Needed: a lid over the small belt drive of a survey arm's wrist swing, two a year, to keep fingers, cables and the fabric sleeve out of the belt.

The drive sits on a flat plate; take its outer face as zero. The driven pulley, 30 mm across, turns on the gear's axis. The motor's pulley is 18 mm across its flanges and lies 61 mm away, give or take 1 mm for tensioning. Both stand from 0.5 to 9.5 mm above the plate, with a 6 mm belt between them. Round the motor's axis, on a 46 mm circle, are three M3 screw heads, one of them pointing straight away from the gear; they must stay within reach for tensioning.

The whole drive swings ±80° about the wrist's bend axis. That axis crosses the gear's axis at right angles, 58.5 mm behind the plate's face. The nearest fixed part in its path is 107.5 mm from the bend axis, on the motor's side. Beside the path stands another motor's cap: it comes within 62 mm of the bend axis, and its end is 35 mm to one side of the gear's axis.

The sweep sets the outline. The lid follows the belt, with a radius of 32 mm round the gear's axis but only 15 mm round the motor's. Its outer corner there passes about 102 mm from the bend axis, inside the 107.5 mm allowed. A lid 32 mm in radius at both ends would reach about 115 mm and strike. At its widest, 32 mm to either side, the lid passes the other motor's cap with 3 mm to spare.

It stands 12.5 mm high. With a 2 mm roof, that leaves 1 mm over the pulleys. The small end's inner radius of 13 mm clears the motor's pulley even when it moves 1 mm for tension.

Two M3 screws hold it, 34 mm from the gear's axis and 18.5 mm to either side, where bosses fit between belt and wall. Two of the motor's screw heads lie at the lid's rim, which is scalloped round them; the third lies outside. The scallops are 4 mm high, and alone they would leave those two screws out of reach with the lid on: the wall above would stand about 0.5 mm in the way of a straight 2.5 mm key. So from each scallop a groove 5.5 mm wide runs on the screw's axis up through the roof, wide enough for the key even when the screw moves 1 mm with the motor. The scallops are also 3.6 mm deep, and would cut through a plain 2 mm wall into the belt's room. The wall therefore bulges inward there, and is at least 2 mm thick behind both scallop and groove; it reaches 6.5 mm from the screw's axis, and still clears the belt by 3 mm.

The lid is printed in PA12 powder and painted. Its outer edge is rounded 4 mm so that the sleeve slides over it.

The part in CadQuery (millimetres):

```python
"""Swing cover, in the gear's frame: x points to the motor, the plate's outer face is at z = -6.5, and the lid stands toward -z."""

import math
import cadquery as cq

CLEARANCE = 3.4  # ISO 273 medium
COUNTERBORE = 6.5
RECESS = 1.5
GEAR_SHELL = 64
MOTOR_OD = 40  # stator
PLATE = 8  # a belt plate under its motor
BELT_PITCH = 3
PULLEY_WIDTH = 9
MOTOR_TEETH = 16
BELT = (65, 32)  # teeth of the belt and of the driven pulley
BOSS_D = 10


def pitch_radius(teeth):
    return teeth * BELT_PITCH / (2 * math.pi)


def belt_centres():
    """Distance between the pulleys that the belt's length gives."""
    big, small = pitch_radius(BELT[1]), pitch_radius(MOTOR_TEETH)
    c = free = (BELT[0] * BELT_PITCH - math.pi * (big + small)) / 2
    for _ in range(8):
        a = math.asin((big - small) / c)
        c = (free - a * (big - small)) / math.cos(a)
    return c


def wrap(centres, big, small, level):
    """The outline of a band round both pulleys' circles."""
    x = (big - small) / centres
    y = math.sqrt(1 - x * x)
    return (
        cq.Workplane("XY", origin=(0, 0, level))
        .moveTo(big * x, big * y)
        .threePointArc((-big, 0), (big * x, -big * y))
        .lineTo(centres + small * x, -small * y)
        .threePointArc((centres + small, 0), (centres + small * x, small * y))
        .close()
    )


def pins(spots, d, start, end):
    """Round bars along z, from start to end."""
    return cq.Workplane("XY", origin=(0, 0, start)).pushPoints(spots).circle(d / 2).extrude(end - start)


seat = -(PLATE - RECESS)
top = seat - PULLEY_WIDTH - 3.5
centres = belt_centres()
big, small = GEAR_SHELL / 2, 15

screws = [(34, -18.5), (34, 18.5)]
grip = 6

# the motor's tie bolts that stand at the lid's flanks
tie_r = (MOTOR_OD + 6) / 2
heads = [
    (centres + tie_r * math.cos(math.radians(a)), tie_r * math.sin(math.radians(a)))
    for a in (120, 240)
]

room = (
    wrap(centres, big - 2, small - 2, top + 2)
    .extrude(seat + 1 - (top + 2))
    .faces("<Z").edges().fillet(2)
    .cut(pins(heads, 13, top - 2, seat + 2))  # leaves 2 mm of wall behind the scallops
    .cut(pins(screws, BOSS_D, top - 2, seat + 2))  # a boss for each screw
)

cover = (
    wrap(centres, big, small, top)
    .extrude(seat - top)
    .faces("<Z").edges().fillet(4)
    .cut(room)
)

# screw holes, with the heads sunk from the skin
cover = (
    cover
    .cut(pins(screws, CLEARANCE, top - 1, seat + 1))
    .cut(pins(screws, COUNTERBORE, top - 1.5, seat - grip))
)

# a groove for the key, then the head's scallop
cover = (
    cover
    .cut(pins(heads, 5.5, top - 1, seat - 4))
    .cut(pins(heads, 9, seat - 4, seat + 1))
)

result = cover
```
